- Two braided lines, 4.5 and 3.5 mm thick, loop round a robot's wrist joint and slide sideways as it turns ±120°. This part is the surface they slide on.
- Datum: the joint axis, x toward the tool.
- Below it: a steel flange, 63 mm across, with four sunk screw heads and a pin end in its face. A collar on the flange, 30 mm across, stands 1 mm high; the lines dive into its rounded bore.
- Level with the flange, behind x = -72 mm, is a cast boss with two M3 threads at (-78, 12) and (-78, -25).
- Above it: a case cover whose rim follows an outline from x = -83 to 30 mm, 63 mm wide, with front corners of 30 mm radius.
- Load: the lines' own weight and rubbing, at up to 330°/s.
- 300 a year.

Left bare, the flange would let the braid rub over screw heads and a pin end. A flat sheet covers them all. Acetal is slippery and wears well without oil.

The sheet is 1 mm thick, as high as the collar, so the lines meet no step on their way into the bore. The 30.3 mm hole centres the floor on the collar with 0.15 mm of play a side. Two 3.4 mm holes let the cover's M3 screws clamp it to the boss.

Its outline is the cover's own, so the whole rim rests on it and no gap opens where a line could slip under. Between the round flange and the boss it spans about 40 mm unsupported in the middle and 72 mm along its edges, which is harmless under two light lines. Being flat, it is laser-cut in one pass, with no tool to pay for.

CAD program (CadQuery, mm):

```python
"""Loop floor."""

import cadquery as cq

CLEAR = {3: 3.4, 4: 4.5, 5: 5.5, 6: 6.6, 10: 11}  # ISO 273 medium

SLEEVE_COLLAR = 30
CASE_FRONT = 30
CASE_REAR = -83
CASE_HALF = 31.5
CASE_BACK = 10
CASE_FLOOR = 1
CASE_SPOTS = [(CASE_REAR + CASE_BACK / 2, v) for v in (12, -25)]

result = (
    cq.Workplane("XY", origin=(CASE_REAR, 0, 0))
    .box(CASE_FRONT - CASE_REAR, 2 * CASE_HALF, CASE_FLOOR, centered=(False, True, False))
    .edges("|Z and >X")
    .fillet(CASE_FRONT)
    .faces(">Z")
    .workplane(origin=(0, 0, 0))
    .hole(SLEEVE_COLLAR + 0.3)  # over the flange's screws and pin
    .pushPoints(CASE_SPOTS)
    .hole(CLEAR[3])
)
```
